Four posts hold the thin-walled cover of an exhibit's pedestal to its base plate. Please design the post; we need 20 a year, all alike.

Take the middle of its foot, on the plate's top face, as datum. The underside of the cover's top lies 108 mm up. The front or rear wall's inner face is 6 mm from the axis, the side wall's 6.5 mm. Towards the inside, 10 mm from the axis is free. The cover's side walls slide past the posts horizontally as it goes on.

An M4 screw comes up through the plate and reaches 10 mm above it. An M3 screw comes down through the top and reaches 7 mm below its underside. At the two rear posts another M3 comes through the rear wall, 66 mm up, and reaches 7 mm in. Someone may lift the whole exhibit by its cover: 60 N, perhaps all on one post. Indoors, dry.

The post has to fill the gap between plate and cover exactly and offer threads on three sides. Square 6061 bar, 12 mm across, does this with no milling of its sides: it bears flat on the front or rear wall and leaves 0.5 mm to the side wall, so no screw pulls that wall inward. The bar's edges have a 1.5 mm radius, which leads the sliding walls past.

It is sawn to 108 mm and tapped in a jig. The foot has M4 with 12 mm of full thread for the 10 mm of screw; the top has M3, 9 mm deep for 7. The cross thread at 66 mm goes right through, so one block serves every corner, and it lies well clear of both end holes. 60 N is little for an M3 thread in aluminium.

The model, in CadQuery:

```python
"""Corner block. Stays on the ballast plate; the covers are screwed down on it, so that no screw draws a side wall."""

import cadquery as cq

PEDESTAL_H = 120
WALL_T = 3
FOOT_H = 3
BALLAST_T = 6
BLOCK_W = 12
FLOOR_Z = FOOT_H + BALLAST_T
TOP_Z = PEDESTAL_H - WALL_T
BLOCK_R = 1.5
REAR_SCREW_Z = 75
PITCH = {2: 0.4, 2.5: 0.45, 3: 0.5, 4: 0.7, 6: 1}
TAP_DEPTH = {2: 5, 2.5: 7, 3: 9, 4: 12}


def tap_blind(d):
    """A tapped hole down from the origin, as a solid to cut; it ends in the drill's point."""
    core = d - PITCH[d]
    depth = TAP_DEPTH[d] + 3 * PITCH[d]
    return (
        cq.Workplane("XZ")
        .polyline([
            (0, 0),
            (d / 2, 0),
            (d / 2, -TAP_DEPTH[d]),
            (core / 2, -TAP_DEPTH[d]),
            (core / 2, -depth),
            (0, -depth - 0.3 * core),
        ])
        .close()
        .revolve(360, (0, 0), (0, 1))
    )


block = (
    cq.Workplane("XY")
    .box(BLOCK_W, BLOCK_W, TOP_Z - FLOOR_Z, centered=(True, True, False))
    .edges("|Z")
    .fillet(BLOCK_R)
    .faces(">Y")
    .workplane(origin=(0, 0, REAR_SCREW_Z - FLOOR_Z))
    .hole(3)
    .cut(tap_blind(4).rotate((0, 0, 0), (1, 0, 0), 180))
    .cut(tap_blind(3).translate((0, 0, TOP_Z - FLOOR_Z)))
)

result = block
```
